A small servo motor drives a robot joint through a 6 mm wide HTD belt with 3 mm pitch. The driven pulley has 36 teeth, and the joint needs a 1.5:1 reduction. Please design the motor's pulley.

From the motor's mounting face, the belt lies between 8 and 14 mm. The driven pulley guides the edge nearer the motor; yours must guide the other, with 0.5 mm of play. The shaft is 8 mm in diameter and ends at 22 mm. From 14 mm on it has two opposite flats, each 3.5 mm from the axis. The mounting plate and its screw heads fill the first 6 mm. Peak torque is 0.4 N m, in both directions, at up to 5,100 rpm. The pulley must come off with a hexagon key. It runs dry in a closed housing. Yearly quantity: 400.

36 / 1.5 gives 24 teeth, a pitch diameter of 24 × 3 / π = 22.9 mm. The belt force is 0.4 / 0.0115 = 35 N, spread over about eleven teeth in mesh, so aluminium is strong enough. I turn the pulley from 6061-T6, mill the teeth and anodise it against wear.

The flats lie beyond the belt, so the hub has to point away from the motor. It is 18 mm in diameter and 6 mm long, with two opposite M3 threads for set screws, one on each flat. Its 5 mm wall lets an M3 × 5 screw disappear.

A single flange, 27 mm across and 1 mm thick, stands between hub and teeth and guides the belt's outer edge. The motor side stays open, as the other pulley guides that edge. From there a 2 mm end mill, parallel to the axis, cuts the teeth up to the flange. The belt goes on over the flange while the motor is still loose, as the plate's screw heads come within 0.5 mm of the open side. The toothed face is 8 mm wide: 0.5 mm of play, 6 of belt and 1.5 to spare.

The model, in CadQuery:

```python
"""Motor pulley. Z runs from the hub's free end, 21.5 mm from the motor's mounting face, towards the motor."""

import math
import cadquery as cq

BELT_PITCH = 3
MOTOR_TEETH = 24
J5_MOTOR_SHAFT = 8

PULLEY_HUB, PULLEY_FLANGE, PULLEY_FACE, GROOVE, GROOVE_DEPTH = 6, 1, 8, 2, 1.3


def pulley_radius(teeth):
    return teeth * BELT_PITCH / (2 * math.pi) - 0.38


teeth, bore = MOTOR_TEETH, J5_MOTOR_SHAFT
tips = 2 * pulley_radius(teeth)
hub, flange = bore + 10, round(tips) + 5

# The motor's pulley has its flange at the hub, so that it guides one edge of the belt.
pulley = (
    cq.Workplane("XY")
    .circle(hub / 2).extrude(PULLEY_HUB)
    .faces(">Z").workplane().circle(flange / 2).extrude(PULLEY_FLANGE)
    .faces(">Z").workplane().circle(tips / 2).extrude(PULLEY_FACE)
    .faces(">Z").workplane().hole(bore)
    .faces("<Z or >Z").edges().chamfer(0.3)
    .edges(cq.selectors.RadiusNthSelector(-1)).chamfer(0.3)
)

grooves = (
    cq.Workplane("XY", origin=(0, 0, PULLEY_HUB + PULLEY_FLANGE))
    .polarArray(pulley_radius(teeth) - GROOVE_DEPTH + GROOVE, 0, 360, teeth)
    .slot2D(2 * GROOVE, GROOVE)
    .extrude(PULLEY_FACE)
)

set_screw_taps = (
    cq.Workplane("YZ", origin=(0, 0, PULLEY_HUB / 2))
    .circle(3 / 2)
    .extrude(hub / 2, both=True)
)

result = pulley.cut(grooves).cut(set_screw_taps)
```
